- Top half of a survey drone's fuselage. It closes the body over batteries and electronics. 60 a year.
- Datum: x forward, y left, z up from the ground.
- It meets the lower half edge to edge along a line (x: half width, z): −280: 55, 259; −114: 94, 299; 70: 97, 328; 250: 94, 281; 417: 71, 248; 505: 29, 235. It runs from x = −322 to 518.
- Below it: battery packs to z = 295 (x 176 to 368, y ±58.5), and frames to z = 330 at x = 88, y ±67.
- The packs lift out upward. A front hatch needs x 152 to 437, up to 164 wide. A rear hatch needs x −222 to 76, up to 146 wide.
- Hinge feet for the rear hatch stand at x = 77 to 91. A 7 mm push button sits at x = 121, and an aerial lead 6 mm thick enters near x = −285, both on the centre line.
- Air pressure 0.5 kPa; sun and outdoor handling.

This is a large, thin, curved cover with light loads, needed 60 times a year. ASA sheet formed over a one-sided mould suits that, and ASA stands sunlight.

The joint line is also the widest line. Above it the sides lean inward all the way, so the shell lifts straight off its mould. The wall is drawn 1.4 mm thick throughout. A formed sheet thins where it stretches down the sides, so it must start thicker than that. As formed, the crown peaks at z = 347 near x = 165. A hatch that follows the same curve leaves 30 to 50 mm over the packs, on the centre line, for their plugs and leads.

Both hatch openings are routed after forming, so the sheet stays whole while it is hot. The corners are rounded, 8 to 18 mm, because a sharp corner would start a crack. A 76 mm band of deck remains between the openings. It ties the two sides together and gives the hinge feet and the button a place. The button's hole is 7.2 mm and the aerial lead's 6.5 mm, both drilled in a jig. Paint finishes the outside.

CAD program (FreeCAD, mm):

```python
"""Upper shell."""

import math
import FreeCAD as App
import Part
from FreeCAD import Vector

GLUE = 0.15  # bond line
FUSELAGE = (
    (-340, 26, 223, 247, 275, 2.6, 2.6, 2, 2),
    (-280, 55, 203, 259, 291, 2.5, 2.8, 6, 6),
    (-213, 77, 184, 276, 303, 2.4, 3.5, 12, 11),
    (-114, 94, 169, 299, 317, 2.2, 4.4, 20, 15),
    (-40, 97, 166, 315, 329, 2.1, 4.4, 24, 16),
    (20, 97, 166, 325, 338, 2.1, 4.4, 24, 16),
    (70, 97, 166, 328, 343, 2.1, 4.4, 24, 16),
    (165, 96, 166, 301, 347, 2.3, 4.4, 14, 15),
    (250, 94, 167, 281, 345, 2.3, 4.2, 13, 14),
    (350, 86, 172, 261, 331, 2.3, 3.4, 13, 13),
    (417, 71, 181, 248, 311, 2.3, 2.9, 11, 11),
    (477, 47, 196, 238, 279, 2.2, 2.4, 6, 6),
    (505, 29, 208, 235, 259, 2.0, 2.1, 3, 3),
    (520, 15, 219, 233, 247, 2.0, 2.0, 1, 1),
    (527, 5, 228, 233, 238, 2.0, 2.0, 0, 0),
)
STATIONS = 56
SHELL = 1.4
TAIL_END_X = -322
NOSE_END_X = 518
FRONT_HATCH = dict(edge=((152, 81), (270, 82), (350, 75), (417, 61)), bow=20, corners=(18, 8))
REAR_HATCH = dict(edge=((-222, 52), (-150, 66), (-50, 73), (76, 73)), bow=0, corners=(16, 14))
HATCH_FLOOR = 255
BOW_FLAT = 16
DISC = dict(x=-258, elbow=-27, lead=6)
BUTTON = dict(x=121, d=7)


def faired(rows):
    """A smooth curve through the rows that never overshoots them, as a function of 0 to 1 along its length."""
    steps = [math.hypot(b[0] - a[0], max(abs(v - u) for u, v in zip(a[1:5], b[1:5]))) for a, b in zip(rows, rows[1:])]
    rates = [[(v - u) / h for u, v in zip(a, b)] for a, b, h in zip(rows, rows[1:], steps)]
    slopes = [rates[0]]
    for a, b in zip(rates, rates[1:]):
        slopes.append([2 * p * q / (p + q) if p * q > 0 else 0 for p, q in zip(a, b)])
    slopes.append(rates[-1])

    def row(share):
        s, k = share * sum(steps), 0
        while k < len(steps) - 1 and s > steps[k]:
            s, k = s - steps[k], k + 1
        t, h = s / steps[k], steps[k]
        return [(1 + 2 * t) * (1 - t) ** 2 * a + t * (1 - t) ** 2 * h * p + t * t * (3 - 2 * t) * b + t * t * (t - 1) * h * q
                for a, b, p, q in zip(rows[k], rows[k + 1], slopes[k], slopes[k + 1])]
    return row


fuselage_row = faired(FUSELAGE)


def root_of(rising, low, high):
    for _ in range(42):
        middle = (low + high) / 2
        low, high = (middle, high) if rising(middle) < 0 else (low, middle)
    return low


def share_at(station):
    return root_of(lambda share: fuselage_row(share)[0] - station, -0.05, 1)


def skin_point(share, turn):
    """A point of the fuselage's upper skin; turn runs from 0 at the left chine to pi at the right one."""
    x, half, _, chine, crown, full, _, lean, _ = fuselage_row(share)
    c, s = math.cos(turn), math.sin(turn)
    r = (abs(c) ** full + abs(s) ** full) ** (-1 / full)
    return Vector(x, (half - lean * r * s) * r * c, chine + (crown - chine) * r * s)


def skin_normal(share, turn, step=1e-3):
    along = skin_point(share + step, turn) - skin_point(share - step, turn)
    around = skin_point(share, turn + step) - skin_point(share, turn - step)
    return around.cross(along).normalize()


def inset_point(share, turn, inset):
    normal = skin_normal(share, turn)
    depth = inset / (normal.y ** 2 + normal.z ** 2)
    return skin_point(share, turn) - Vector(0, normal.y, normal.z) * depth


def spline(points, first_way, last_way):
    """A cubic spline with a knot at each point, one unit apart, and the given derivatives at its ends."""
    poles = list(points)
    for _ in range(40):
        poles[0] = (points[0] * 3 + first_way - poles[1]) / 2
        for k in range(1, len(points) - 1):
            poles[k] = (points[k] * 6 - poles[k - 1] - poles[k + 1]) / 4
        poles[-1] = (points[-1] * 3 - last_way - poles[-2]) / 2
    poles = [points[0], points[0] + first_way / 3, *poles[1:-1], points[-1] - last_way / 3, points[-1]]
    curve = Part.BSplineCurve()
    curve.buildFromPolesMultsKnots(poles, [4] + [1] * (len(points) - 2) + [4],
                                   [float(k) for k in range(len(points))], False, 3)
    return curve


def skin_arc(share, inset=0, short=0, count=16):
    """Half a section, inset from the skin; its ends stop short of the chine's level by that much."""
    chine = fuselage_row(share)[3]
    first = root_of(lambda turn: inset_point(share, turn, inset).z - chine - short, -0.4, 1.2)
    step = (math.pi - 2 * first) / count
    at = lambda k: inset_point(share, first + k * step, inset)
    ways = [(at(k + 0.2) - at(k - 0.2)) / 0.4 for k in (0, count)]
    return spline([at(k) for k in range(count + 1)], *ways)


def shares(start, end):
    first, last = share_at(start), share_at(end)
    count = max(round(STATIONS * (last - first)), 5)
    return [first + (last - first) * k / count for k in range(count + 1)]


def closed(a, b):
    """Two arcs, joined by lines."""
    return Part.Wire([a.toShape(), Part.makeLine(a.EndPoint, b.EndPoint),
                      b.toShape(), Part.makeLine(b.StartPoint, a.StartPoint)])


def hull_layer(inset, thick, start, end):
    """A layer of even thickness in or under the fuselage's skin."""
    sections = [closed(*(skin_arc(s, depth, GLUE / 2) for depth in (inset, inset + thick))) for s in shares(start, end)]
    return Part.makeLoft(sections, True, False, False, 8)


def round_arc(start, centre, end):
    radius = (start - centre).Length
    middle = centre + (start + end - centre * 2).normalize() * radius
    return Part.Arc(start, middle, end).toShape()


def hatch_outline(hatch):
    """A hatch seen from above."""
    (back, _), *_, (front, half) = hatch["edge"]
    back_radius, front_radius = hatch["corners"]
    bow = hatch["bow"]
    left = Part.BSplineCurve()
    left.interpolate([Vector(x, y, 0) for x, y in hatch["edge"]])
    first, last = left.FirstParameter, left.LastParameter

    def corner_centre(t, radius):
        at, way = left.getD1(t)
        return at + Vector(way.y, -way.x, 0).normalize() * radius

    # back corner
    start = root_of(lambda t: corner_centre(t, back_radius).x - back - back_radius, first, last)
    back_centre = corner_centre(start, back_radius)
    back_end = Vector(back, back_centre.y, 0)

    # front corner, and the bow's arc
    bow_arc = []
    if bow:
        rise = half - BOW_FLAT
        bow_radius = (bow ** 2 + rise ** 2) / (2 * bow)
        bow_centre = Vector(front + bow - bow_radius, BOW_FLAT, 0)
        end = root_of(lambda t: (corner_centre(t, front_radius) - bow_centre).Length - bow_radius + front_radius,
                      left.parameter(Vector(bow_centre.x, half, 0)), last)
        front_centre = corner_centre(end, front_radius)
        corner_end = bow_centre + (front_centre - bow_centre).normalize() * bow_radius
        front_end = Vector(front + bow, BOW_FLAT, 0)
        bow_arc.append(round_arc(corner_end, bow_centre, front_end))
    else:
        end = root_of(lambda t: corner_centre(t, front_radius).x - front + front_radius, first, last)
        front_centre = corner_centre(end, front_radius)
        corner_end = front_end = Vector(front, front_centre.y, 0)

    side = [round_arc(back_end, back_centre, left.value(start)),
            left.toShape(start, end),
            round_arc(left.value(end), front_centre, corner_end),
            *bow_arc]
    other_side = [edge.mirror(Vector(0, 0, 0), Vector(0, 1, 0)) for edge in reversed(side)]
    front_line, back_line = (Part.makeLine(p, Vector(p.x, -p.y, 0)) for p in (front_end, back_end))
    return Part.Face(Part.Wire([*side, front_line, *other_side, back_line]))


def hatch_prism(hatch):
    return hatch_outline(hatch).translated(Vector(0, 0, HATCH_FLOOR)).extrude(Vector(0, 0, 120))


def skin_hole(d, x, ahead=0):
    """A drill through the crown, square to the skin at x and moved ahead along it."""
    share = share_at(x)
    normal = skin_normal(share, math.pi / 2)
    forward = Vector(normal.z, 0, -normal.x).normalize()
    place = skin_point(share, math.pi / 2) + forward * ahead
    return Part.makeCylinder(d / 2, 11, place - normal * 6, normal)


UPPER_HOLES = [skin_hole(BUTTON["d"] + 0.2, BUTTON["x"]), skin_hole(DISC["lead"] + 0.5, DISC["x"], DISC["elbow"])]

shell = hull_layer(0, SHELL, TAIL_END_X, NOSE_END_X)
for hatch in (FRONT_HATCH, REAR_HATCH):
    shell = shell.cut(hatch_prism(hatch))
for hole in UPPER_HOLES:
    shell = shell.cut(hole)

result = shell
Part.show(result)
```
